- Rotating body of a driven wheel, between its tyre and its bearings.
- Datum: the tyre's middle plane, positive towards the motor.
- Tyre: cast on a steel band, 170 mm bore, 80 mm wide, put on from the negative side. It must not creep sideways.
- Two ball bearings, 140 mm outside, 20 mm wide, at −32 to −12 and 12 to 32, put in from the negative side.
- Shaft seal, 130 mm outside, 12 mm wide, on the motor side.
- A drive cap, 176 mm across, closes the negative side at −40. Its 139.9 mm spigot reaches in to −32, and it has six holes for M8 on a 155 mm circle.
- A fixed flange, 146 mm across, starts at 50.
- Loads: 4.6 kN on the tyre, 200 N m from the cap.
- Number needed: 80 a year.

Everything here must run true to one axis, so the hub is turned from C45 tube with the tyre, bearing and seal seats cut in one chucking.

The outside is 170.08 mm, 0.08 mm tight in the band. At 40 a 176 mm lip stops the band; the cap, of the same diameter, shuts it in from the other side.

The 139.98 mm bore runs from the cap's side to a shoulder at 32. The shoulder comes free, because the seal's seat is only 130 mm. That seat ends at 46, which holds the 12 mm seal and leaves 4 mm to the fixed flange.

The wall between bearings and tyre is 15 mm. Six M8 threads, 15 mm deep, sit in its middle with 3.5 mm of steel on either side. At their radius 200 N m is only 2.6 kN in all.

The model, in OpenSCAD:

```openscad
// Hub.

$fn = 96;
eps = 0.01;

wheel_w = 80;
hub_d = 170;
hub_lip_d = 176;
hub_y = [-wheel_w / 2, wheel_w / 2 + 6];
bearing = [100, 140, 20];
bearing_gap = 24;
seal = [110, 130, 12];
bearing_end = bearing_gap / 2 + bearing[2];
drive_cap_pcd = 155;

// Places children on a pitch circle; the first lies half a step from +X.
module bolt_circle(pcd, count, z = 0) {
    for (k = [0 : count - 1])
        rotate([0, 0, 180 / count + 360 * k / count])
            translate([pcd / 2, 0, z])
                children();
}

// Revolves points [radius, z] about Z.
module turned(profile) {
    rotate_extrude($fn = 360)
        polygon(profile);
}

// 0.08 tight in the tyre's band, 0.02 on the bearings
hub_r = hub_d / 2 + 0.04;
hub_bore_r = bearing[1] / 2 - 0.01;

hub_outside = [
    [hub_r - 1, hub_y[0]],
    [hub_r, hub_y[0] + 2],
    [hub_r, wheel_w / 2],
    [hub_lip_d / 2, wheel_w / 2],
    [hub_lip_d / 2, hub_y[1] - 1],
    [hub_lip_d / 2 - 1, hub_y[1]]
];
hub_inside = [
    [seal[1] / 2 + 0.5, hub_y[1]],
    [seal[1] / 2, hub_y[1] - 1],
    [seal[1] / 2, bearing_end],
    [hub_bore_r, bearing_end],
    [hub_bore_r, hub_y[0] + 1],
    [hub_bore_r + 1, hub_y[0]]
];
hub_thread = 15;

difference() {
    turned(concat(hub_outside, hub_inside));
    bolt_circle(drive_cap_pcd, 6, hub_y[0] - eps)
        cylinder(d = 8, h = hub_thread + eps);
}
```
